A cover closes the back of a robot joint's housing over its round drive board. The datum is the housing's centre, with z along the joint's axis and x toward the side where the housing's rim is highest.

- The rim lies in a plane that crosses the axis at z = 50 and rises 16° toward +x. Seen along the axis it is round, with outer radius 61 mm and inner radius 56 mm.
- A foam gasket on the rim must end up 1.7 mm thick.
- Three posts with M3 threads end at z = 74.1, on radius 47 mm, at 90°, 210° and 330°.
- Keep clear the board, Ø104 with its top at z = 59.1, and its plugs and leads, which reach z = 77 between the posts.
- Welding shop: spatter, dust and splashes, IP54. The cover comes off for service.
- 1,200 a year.

At 1,200 a year a mould pays, and PC-ABS V0 takes knocks and resists flame from spatter. The wall is 2.5 mm. From a 2 mm skirt on the slanted rim the sides taper to a top about Ø106 at z = 85, so the cap leaves its mould easily and clears the leads under a ceiling near z = 82.

Three bosses, Ø8.6, come down to z = 74.1 and stop on the posts. The posts, not the screw torque, therefore set the gasket's 1.7 mm. A 2.5 mm rib ties each boss into the wall.

Screw heads sit in Ø6.2 wells with 3 mm of plastic under them, out of the way of spatter and snagging. A nylon sealing washer, 3 x 6 x 0.5 mm, goes under each head, or splashes would run from the well through the screw hole to the board. The wells widen slightly upward for draft. The top edge is rounded at 7 mm, since people work beside the arm, and the lid is crowned by 1.5 mm.

CAD program (CadQuery, mm):

```python
"""Large cap."""

import math
import cadquery as cq

CLEARANCE = {2: 2.4, 2.5: 2.9, 3: 3.4, 4: 4.5, 5: 5.5, 6: 6.6, 8: 9}
COUNTERBORE = {3: 6.2, 4: 8, 5: 9.5, 6: 11, 8: 16}


class Joint:
    """Sizes that the arm's large and small joints share. z runs from the output to the cap, x toward the rim's high side, along the housing's side branch."""
    bead = 1  # the rim under the cap
    gasket_gap = 1.7  # foam, squeezed by a third
    cap_wall, cap_boss, cap_rib, cap_grip, cap_crown, cap_skirt = 2.5, 8.6, 2.5, 3, 1.5, 2
    pilot, shield_t = 2, 6.5
    board_t, post = 1.6, 15

    def __init__(self):
        self.r = self.od / 2
        self.spline_z = -self.end + self.spline_t  # top of the circular spline
        self.race_z = self.spline_z + 1  # underside of the outer race
        self.seat_z = self.race_z + self.race_t + self.brim_t  # the reducer's seat
        self.plate_z = self.seat_z + self.plate_t  # floor of the bearing plate's seat
        self.stack_z = self.plate_z + 2 + self.winding
        self.stack_top = self.stack_z + self.stack
        self.deck_z = self.stack_top + self.winding + 1.5 + self.pilot  # seat of the end shield
        self.clamp_z = self.deck_z + self.shield_t  # top of the end shield and of the rear bearing
        self.board_z = self.clamp_z + self.standoff
        self.boss_z = self.board_z + self.board_t + self.post


class Large(Joint):
    """Axes 1 to 3."""
    od, end = 120, 63
    seam_z, seam_slope = 50, 16
    cap_top, cap_d, cap_edge = 85, 106, 7
    post_r, post_turn = 47, 90  # cap screws
    race_t, brim_t = 15, 2.5
    spline_t = 10
    stack, winding = 26, 5  # frameless motor 70 x 26
    plate_t = 4
    standoff = 40


def polar(r, angle):
    return r * math.cos(math.radians(angle)), r * math.sin(math.radians(angle))


def polar_xz(angle):
    x, z = polar(1, angle)
    return x, 0, z


L = Large()


def rim(j, r, lift=0.0):
    """A circle of the barrel as it lies on the slanted seam."""
    slant = math.cos(math.radians(j.seam_slope))
    plane = cq.Plane(
        origin=(0, 0, j.seam_z + lift / slant),
        xDir=polar_xz(j.seam_slope),
        normal=polar_xz(j.seam_slope + 90),
    )
    return cq.Workplane(plane).ellipse(r / slant, r).val()


def cap_body(j, wall=0.0):
    """The cap's outside, or with wall the room in it: from the slanted rim to a crowned top."""
    top, r = j.cap_top - wall, j.cap_d / 2 - wall
    crown = (r * r + j.cap_crown ** 2) / (2 * j.cap_crown)
    lid = cq.Workplane("XY", origin=(0, 0, top + 1)).circle(r - 0.3).val()
    skirt = [rim(j, j.r + j.bead - wall - 0.04 * k, j.gasket_gap + (j.cap_skirt if k else -0.5 * bool(wall))) for k in (0, 1)]
    ball = cq.Workplane("XY", origin=(0, 0, top - crown)).sphere(crown, direct=cq.Vector(0, 1, 0))
    return (
        cq.Workplane(obj=cq.Solid.makeLoft([*skirt, lid], True))
        .intersect(ball)
        .faces("%SPHERE").edges()
        .fillet(j.cap_edge - wall)
    )


def cap_bosses(j):
    """Three screw bosses, each tied into the wall."""
    places = cq.Workplane("XY", origin=(0, 0, j.boss_z)).polarArray(j.post_r, j.post_turn, 360, 3)
    height = j.cap_top - j.boss_z
    ribs = places.rect(16, j.cap_rib, centered=(False, True)).extrude(height, taper=-1)
    posts = (
        cq.Workplane("XY", origin=(0, 0, j.boss_z))
        .polarArray(j.post_r, j.post_turn, 360, 3)
        .circle(j.cap_boss / 2)
        .extrude(height, taper=-1)
    )
    return posts.union(ribs)


def cap_wells(j):
    """Screw holes and their wells, with draft."""
    head, floor, hole = COUNTERBORE[3] / 2, j.boss_z + j.cap_grip, CLEARANCE[3] / 2
    well = (
        cq.Workplane("XZ")
        .polyline([(0, j.boss_z - 0.5), (hole, j.boss_z - 0.5), (hole + 0.1, floor), (head, floor), (head + 0.2, j.cap_top + 1), (0, j.cap_top + 1)])
        .close()
        .revolve(360, (0, 0, 0), (0, 1, 0))
        .val()
    )
    return (
        cq.Workplane("XY")
        .polarArray(j.post_r, j.post_turn, 360, 3)
        .eachpoint(lambda place: well.moved(place))
    )


j = L

result = (
    cap_body(j)
    .cut(cap_body(j, j.cap_wall).cut(cap_bosses(j)))
    .cut(cap_wells(j))
)
```
